This piece moves the right upper eyelid of an android. The lid is a separate thin shell, 14.5 mm inside and 15.3 mm outside radius, and it needs a firm seat along its rear edge.

All sizes count from the eyeball's centre, with the lid open. The eyeball is 28 mm across and must stay untouched. A 3 mm steel axle runs sideways through the centre line, but it can be reached only on the nose side, between two ears whose facing sides are 27.8 and 18.6 mm from the centre. The nearer ear is 3.6 mm thick and 3.2 mm in radius round the axle. Both ears tilt with the eyes, 30° up and down about the axle. Their arms are 6.4 mm wide and, when level, run to a point 9 mm behind the axle and 3 mm below it, then up to one 18 mm straight behind it.

The drive link runs on the temple side, its near face 12.4 mm out. Its pin belongs 18 mm from the axle, 33° above straight back, and pushes with 11 N at peak. The lid's rear edge lies 76° above straight back. It turns 12° up and 48° down, thousands of times a day, in view of visitors. Yearly need: 50.

The bearing is on the nose side and the link on the temple side, with the eyeball between them. So a bow must cross over the eye and stay stiff, or the lid would lag at one end.

The bow is 4.4 mm thick and reaches 18 mm from the axle, with its inside at 14.5 mm: 0.5 mm clear of the eyeball. Beside the nearer ear it keeps 8 mm from the axle and so passes over it. With the eyes turned fully down and the lid fully up, 0.8 mm is left between the bow and the ear's arm, but only 0.1 mm at the 1.5 mm fillet where the bow meets the hub. That is less than the hub's end play of 0.15 mm, so the fillet can rub on the arm's edge. It must shrink to 1 mm; then the hub's flat end touches the ear first. The hub is 8.9 mm long, which leaves 0.15 mm at each end, and its bore is reamed to 3.03 mm for a close running fit.

A rebate from 76° to 85° takes the lid's rear edge for gluing. The lip over it is 1 mm thick. Even with the eye shut it stays about 2 mm above the eye's opening, where at most a slanting glance from below could catch it. For that glance I print the piece in resin, sand it and paint it in skin colour. The lever ends 0.3 mm short of the link, with a 1.5 mm pilot for the pivot's screw.

CAD program (CadQuery, mm):

```python
"""Lid carrier right."""

import math
import cadquery as cq

SMALL_PILOT = 1.5
PIN_CLOSE = 0.03
HORN = (11.3, 15)  # lower and upper face of the crank that drives the link, over the wall that its servo sits on
EYE_X = 33
LID_R = (14.5, 15.3)
WALL_X = (32, 35.5)
CRANK_R = 18
LINK_T = 2.4
LID_LEVER_TURN = 33
LID_SPLIT = 76
LID_EDGE = 154
PIVOT_BOSS = 5.3
EYE_AXLE = 3
EYE_EARS = [(3.2, 5.2), (14.4, 18)]
LID_END_PLAY = 0.15
LID_BOW, LID_BOW_R, LID_BOW_T, LID_BRIDGE = 68, 18, 4.4, (8, 13.5)  # the rib of a lid's carrier: degrees up from straight back, radius, thickness, and radii where it passes the ear nearer the eyeball
LINK_GAP = 0.3


def polar(radius, degrees):
    return radius * math.cos(math.radians(degrees)), radius * math.sin(math.radians(degrees))


def rod(start, length, diameter):
    """A cylinder that runs along x from its start."""
    return cq.Workplane("YZ", origin=start).circle(diameter / 2).extrude(length)


def ball(radius):
    """A sphere with its poles along x."""
    return cq.Workplane(cq.Plane(origin=(0, 0, 0), xDir=(0, 0, -1), normal=(1, 0, 0))).sphere(radius)


def bar(points, width, span):
    """A flat bar with round ends and knees along a line of points."""
    body = cq.Workplane("YZ")
    for a, b in zip(points, points[1:]):
        middle = ((a[0] + b[0]) / 2, (a[1] + b[1]) / 2)
        angle = math.degrees(math.atan2(b[1] - a[1], b[0] - a[0]))
        piece = (
            cq.Workplane("YZ", origin=(span[0], *middle))
            .slot2D(math.dist(a, b) + width, width, angle)
            .extrude(span[1] - span[0])
        )
        body = body.union(piece) if body.solids().size() else piece
    return body


LINK_X = WALL_X[1] + HORN[1] - LINK_T - LINK_GAP  # outer face of a lid's link


def lid_band(start, end, radius=LID_R[1], half=13):
    """A slice of a ball round the eye between two angles, counted up from straight back."""
    wedge = (
        cq.Workplane("YZ")
        .polyline([(0, 0), polar(40, start), polar(40, end)])
        .close()
        .extrude(half, both=True)
    )
    return ball(radius).intersect(wedge)


LID_HUB = (EYE_EARS[0][1] + LID_END_PLAY - EYE_X, EYE_EARS[1][0] - LID_END_PLAY - EYE_X)


def make_lid_carrier_left():
    """A stiff bow runs from the hub over the frame's ear and the eyeball to the lever."""
    face, tip, (near, far) = LINK_X - LINK_T - LINK_GAP - EYE_X, polar(CRANK_R, LID_LEVER_TURN), LID_BRIDGE
    hub_start, hub_length = (LID_HUB[0], 0, 0), LID_HUB[1] - LID_HUB[0]
    bow = (
        cq.Workplane("XY")
        .transformed(rotate=(LID_BOW, 0, 0))
        .moveTo(LID_HUB[0], 0)
        .lineTo(LID_HUB[1], 0)
        .lineTo(LID_HUB[1], near - 1.5)
        .tangentArcPoint((LID_HUB[1] + 1.5, near), relative=False)
        .lineTo(face, near)
        .lineTo(face, math.sqrt(LID_BOW_R**2 - face**2))
        .threePointArc((0, LID_BOW_R), (-math.sqrt(LID_BOW_R**2 - far**2), far))
        .lineTo(LID_HUB[0] + 8, far)
        .tangentArcPoint((LID_HUB[0], far - 8), relative=False)
        .close()
        .extrude(LID_BOW_T / 2, both=True)
    )
    return (
        bow
        .union(lid_band(LID_BOW, LID_SPLIT + 9, LID_R[1] + 1, 11.5))
        .union(rod(hub_start, hub_length, 7.5))
        .union(bar([polar(12, 66), polar(16.5, 56), tip], 4.6, (face - PIVOT_BOSS, face)))
        .cut(lid_band(LID_SPLIT, LID_EDGE))  # the lid is glued into this rebate
        .cut(ball(LID_R[0]))
        .cut(rod(hub_start, hub_length, EYE_AXLE + PIN_CLOSE))
        .cut(rod((face - PIVOT_BOSS, *tip), PIVOT_BOSS, SMALL_PILOT))
    )


part = make_lid_carrier_left()

result = part.mirror("YZ")
```
